- Presses on the minus end of an AA cell in a toy's holder and carries its current, at most 1 A.
- It is held by an eyelet that is not in line with the cell. Datum: that eyelet's axis, on the face of a flat contact plate. The barrel is 2.4 mm across, the head 4.0 mm.
- The cell's axis is 4.95 mm inboard of the eyelet and 4.75 mm above it.
- With a 50.5 mm cell in place, about 1.6 mm remains between plate and cell.
- It must touch only the flat minus cap, at least 7 mm across, and must push the cell firmly against a stud at the far end.
- Cells are changed by hand, many times. 50,000 a year.

The offset decides the form: an eye round the eyelet, a straight tail of 6.5 mm, and a cone centred on the cell. All of it is one 0.6 mm stainless wire, wound left-handed on a coiling machine. The eye is 2.6 mm inside, loose on the barrel but trapped by the head.

Only 1.6 mm is left with a cell in, and a straight coil would go solid there. In the cone each turn is 0.6 mm smaller in radius than the last, one wire thickness, so the turns nest. It narrows from 8.2 to 5.8 mm across, which keeps its tip on the cap.

Free, it stands about 5.5 mm high on 2¼ turns. At roughly 1.7 N/mm the cell squeezes it by 3.9 mm and feels about 7 N. The wire then carries about 630 MPa in shear, which hard-drawn 301 should survive many times.

The model, in CadQuery:

```python
"""Jaw spring. Wound left-handed, with a tail that leads from the jaw's eyelet to the cell's axis.

The jaw is the contact plate. The origin is on the eyelet's axis, in the middle of the flat wire, 0.3 above the plate's face;
z points to the cell, y up, and the cell's axis lies toward -x.
"""

import cadquery as cq
from math import asin, atan2, cos, degrees, hypot, radians, sin, sqrt

HOLDER_FLOOR = 1.2
CELL_D, CELL_Y = 14.5, 7.65
CELL_Z = HOLDER_FLOOR + CELL_D / 2
JAW_Y = 12.6
JAW_Z = 3.7
JAW_DROP = CELL_Z - JAW_Z
COIL_WIRE, COIL_PITCH = 0.6, 2.2
COIL_EYE = [(1.6, 180.0, 0.0), (2.7, 180.0, 0.0)]  # radius and angle of the flat turns, and the straight after each
COIL_CONE = [(3.8, 180.0), (3.5, 180.0), (3.2, 180.0), (2.9, 180.0), (2.6, 90.0)]  # the turns nest
TAIL_REACH, TAIL_SPREAD = hypot(JAW_Y - CELL_Y, JAW_DROP), COIL_CONE[0][0] - COIL_EYE[0][0]
TAIL_SLANT = degrees(atan2(JAW_DROP, JAW_Y - CELL_Y) - asin(TAIL_SPREAD / TAIL_REACH))
COIL_TAIL = [COIL_EYE[0], (COIL_EYE[0][0], 90.0, sqrt(TAIL_REACH**2 - TAIL_SPREAD**2)), (COIL_CONE[0][0], 90 - TAIL_SLANT, 0.0)]


def polar(radius, angle):
    return radius * cos(radians(angle)), radius * sin(radians(angle))


flat = COIL_TAIL
angle = TAIL_SLANT
hand = -1

points, centre, z, last = [], cq.Vector(0, 0), 0.0, flat[0][0]
for radius, arc, straight, pitch in [(*turn, 0) for turn in flat] + [(*turn, 0, COIL_PITCH) for turn in COIL_CONE]:
    centre += cq.Vector(*polar(last - radius, angle))
    steps = round(radius * radians(arc))
    points += [centre + cq.Vector(*polar(radius, angle + arc * k / steps), z + pitch * arc * k / steps / 360) for k in range(steps)]
    angle, z, last = angle + arc, z + pitch * arc / 360, radius
    for _ in range(round(straight)):
        points.append(centre + cq.Vector(*polar(radius, angle), z))
        centre += cq.Vector(*polar(straight / round(straight), angle + 90))
points.append(centre + cq.Vector(*polar(last, angle), z))

path = cq.Workplane("XY").spline([(hand * p.x, p.y, p.z) for p in points])
start = cq.Plane(origin=path.val().startPoint(), normal=path.val().tangentAt(0))
spring = cq.Workplane(start).circle(COIL_WIRE / 2).sweep(path)

result = spring
```
